Your part is the journal on which a robot's clamp arm swings, one at each end of its hinge beam.

Datum: the inner face of the frame's hinge plate, x outward. The plate is 6.35 mm thick. It holds a bronze bush with a 16 mm bore, about 15.96 mm once pressed in, whose flange reaches from x = -3 to 0. The arm's end face is at x = -3.6. It has a recess, 15.8 mm in diameter and 3 mm deep, with an M10 thread behind it. Access is from outside.

The arm swings 45° at 14° a second, greased. Both frames are welded, so let the axis lean 1.5° in the bush. Leave 0.6 mm of play at each side of plate and bush. A side hit on the arm brings 3.9 kN across the journal and up to 4 kN along it. Outside the plate you have 15 mm. Two a year.

The journal must stay tight on the arm and loose in the bush. I turn a headed sleeve from 42CrMo4, which wears well against bronze, and clamp it with an M10 screw through its 10.2 mm bore.

Its length under the head is 13.55 mm: 3 in the recess, 0.6 of play, 9.35 through flange and plate, and 0.6 again. The sleeve bottoms in the recess, so the screw can be fully tightened without gripping the hinge plate.

At 15.7 mm outside it centres in the recess and has 0.26 mm of play in the bush. Over 9.35 mm that allows 1.6° of lean. The side hit presses with 3,900 / (15.7 × 9.35) = 27 MPa on the bronze.

The head, 28 mm across and 3 mm thick, keeps the arm from sliding off. A 0.5 mm chamfer leads the sleeve in. The fillet under an M10 screw's head can be 11.2 mm across, and would ride on a sharp edge of the 10.2 mm bore. So a 0.6 mm chamfer opens the bore's outer end to 11.4 mm and lets the screw's head seat flat.

CAD program (CadQuery, mm):

```python
"""Pivot sleeve. z = 0 is the underside of its head, 6.95 mm outside the brief's datum; z points outward."""

import cadquery as cq

HEAVY = 6.35
PIVOT_BORE = 10.2
BUSH_FLANGE_D = 28
BUSH_FLANGE_T = 3
PIVOT_PLAY = 0.6
PIVOT_HEAD_T = 3
PIVOT_FIT = 15.7
PLUG_SEAT = 3
PIVOT_L = PLUG_SEAT + BUSH_FLANGE_T + HEAVY + 2 * PIVOT_PLAY

head = cq.Workplane("XY").circle(BUSH_FLANGE_D / 2).extrude(PIVOT_HEAD_T)

sleeve = (
    cq.Workplane("XY")
    .circle(PIVOT_FIT / 2)
    .extrude(-PIVOT_L)
    .faces("<Z")
    .edges()
    .chamfer(0.5)
    .union(head)
    .faces(">Z")
    .workplane()
    .hole(PIVOT_BORE)
    .faces(">Z")
    .edges(cq.selectors.RadiusNthSelector(0))
    .chamfer(0.6)  # clears the fillet under the screw's head
)

result = sleeve
```
